On top of a driverless truck's sensor post, a navigation lidar stands on a plate that is levelled by three studs and their nuts. This part shields lidar and studs from knocks. Heights count from the post's steel cap, and distances from the lidar's axis. The cap reaches 63 mm ahead and 87 mm to each side. The levelling plate reaches 75 mm to each side, 50 mm ahead and 80 mm behind, at 51 to 57 mm height. The lidar's window runs all round from 103 to 165 mm and must stay clear. Mechanics need a spanner on the nuts from behind and from above. Assume a push of 200 N at the upper edge, indoors. Each truck carries one, 400 a year.

The view comes first: nothing may rise above 103 mm, so the highest point is at 100. The sides reach that height near the front, beside the lidar's body, and fall to 78 mm at the rear. The front wall is only 67 mm high, which still covers the levelling plate's edge and leaves the nuts open from above.

The guard is a U, open behind for the spanner. Its inner faces stand 83.5 mm out, 8.5 mm clear of the levelling plate, so the plate can tilt while it is set.

2.5 mm S235 is enough. A push of 200 N on top of a side makes 20 N m at the cap, on a section 134 × 2.5 mm: about 145 MPa, before the front wall helps.

The front has one upright slot, 42 by 6 mm. The piece is laser-cut, bent twice and tumbled, then welded to the cap and coated with the post.

The part in build123d (millimetres):

```python
"""Lidar guard. The cap's top is z = 0, the lidar's axis stands at x = 0, y = 160, and ahead is -y."""

from build123d import *

SIDES = (-1, 1)
THIN = 2.5
GUARD_HALF, GUARD_FRONT, GUARD_BACK, GUARD_H, GUARD_EAR, GUARD_SLOT = 86, 98, 232, 67, 100, (42, 6)


def outline(points, radius=0, mode=Mode.ADD):
    """A polygon; a corner's third number, or else radius, rounds it."""
    with BuildSketch() as face:
        Polygon(*[p[:2] for p in points], align=None)
        for p in points:
            if r := (p[2] if len(p) > 2 else radius):
                fillet(face.vertices().sort_by_distance((p[0], p[1], 0))[0], r)
    return add(face.sketch if face.face().normal_at().Z > 0 else -face.face(), mode=mode)


def strip(points, t, r):
    """The section of a bent sheet whose middle runs through points; r is the inside radius."""
    with BuildLine() as middle:
        FilletPolyline(*points, radius=r + t / 2)
    flanks = [flank(e, way * t / 2) for way in SIDES for e in middle.edges()]
    ends = [Edge.make_line(*(Vector(p) + (Vector(q) - Vector(p)).normalized().cross(Vector(0, 0, way)) * t / 2 for way in SIDES)) for p, q in (points[:2], points[:-3:-1])]
    face = Face(Wire.combine(flanks + ends)[0])
    return add(face if face.normal_at().Z > 0 else -face)


def flank(edge, distance):
    points = [edge @ k + (edge % k).cross(Vector(0, 0, distance)) for k in (0, 0.5, 1)]
    return Edge.make_line(points[0], points[2]) if edge.geom_type == GeomType.LINE else Edge.make_three_point_arc(*points)


x, y = GUARD_HALF - THIN / 2, GUARD_FRONT + THIN / 2
with BuildPart() as guard:
    with BuildSketch():
        strip([(-x, GUARD_BACK), (-x, y), (x, y), (x, GUARD_BACK)], THIN, THIN)
    extrude(amount=GUARD_EAR)
    with BuildSketch(Plane.YZ):
        outline([(GUARD_FRONT, 0), (GUARD_BACK, 0), (GUARD_BACK, GUARD_EAR - 22, 5), (GUARD_FRONT + 16, GUARD_EAR, 4), (GUARD_FRONT + 12, GUARD_H), (GUARD_FRONT, GUARD_H)])
    extrude(amount=GUARD_HALF, both=True, mode=Mode.INTERSECT)
    with BuildSketch(Plane.XZ.offset(-y)):
        with Locations((0, GUARD_H / 2)):
            SlotOverall(*GUARD_SLOT, rotation=90)
    extrude(amount=THIN, both=True, mode=Mode.SUBTRACT)

result = guard.part
```
